A 1.2 kg servo motor hangs shaft down in a robot arm and drives a toothed belt just below the frame's top face. I need the piece that carries it and lets a fitter tension the belt; 3,000 a year. Origin is the motor's axis, x along the belt. The frame's top has M4 threads at (±23, ±49). The motor has a 60 mm square face with a 50 mm pilot, and 5.5 mm holes on a 70 mm circle at 45°, through a 7 mm flange. A 36 mm pulley is already on its shaft when it goes in. The belt loads the shaft with 150 N. Neighbouring parts leave room from x = −36.5 to +39, and 115 mm across.

Everything here happens in one plane, so a flat plate does the job, laser cut from 5 mm S235 and zinc plated. In steel, 5 mm is enough for M5 threads: a 12 mm screw passes the motor's 7 mm flange and fills them, and no nuts are needed under the plate.

The plate is 68 x 112 mm, with a 50.3 mm hole that locates the motor's pilot and lets the pulley pass. The four holes over the frame's threads are slots along the belt, with 4 mm of travel. The fitter draws the motor back until the belt is tight, then clamps the screws on washers. At either end of that travel the plate still clears its neighbours.

The model, in OpenSCAD:

```openscad
// Lift motor plate.

$fn = 96;

CLEAR_M4 = 4.5;

// Lift motor
motor_pcd = 70;
motor_screw = 5;
motor_screws = 4;
motor_pilot = 50;

MOTOR_PLATE_T = 5;
PLATE_CORNER = 3.5;
SLOT_TRAVEL = 4;
LIFT_PLATE = [68, 112];
LIFT_SLOTS = [[-23, 49], [-23, -49], [23, 49], [23, -49]];

eps = 0.01;


module rounded_rectangle(size, r) {
    offset(r = r)
        offset(delta = -r)
            square(size, center = true);
}

module bolt_circle(d, count, first = 0) {
    for (k = [0 : count - 1])
        rotate([0, 0, first + 360 * k / count])
            translate([d / 2, 0, 0])
                children();
}

// A round bore between two heights.
module drum(d, z0, z1) {
    translate([0, 0, z0])
        cylinder(h = z1 - z0, d = d);
}

// Slots for M4 screws, along which a belt is tensioned.
module slots(at, z0, z1) {
    for (p = at)
        translate([p[0], p[1], z0])
            linear_extrude(height = z1 - z0)
                hull()
                    for (side = [-1, 1])
                        translate([side * SLOT_TRAVEL / 2, 0])
                            circle(d = CLEAR_M4);
}


difference() {
    linear_extrude(height = MOTOR_PLATE_T)
        difference() {
            rounded_rectangle(LIFT_PLATE, PLATE_CORNER);
            circle(r = motor_pilot / 2 + 0.15, $fn = 192);
        }
    slots(LIFT_SLOTS, -eps, MOTOR_PLATE_T + eps);
    bolt_circle(motor_pcd, motor_screws, 45)
        drum(motor_screw, -eps, MOTOR_PLATE_T + eps);
}
```
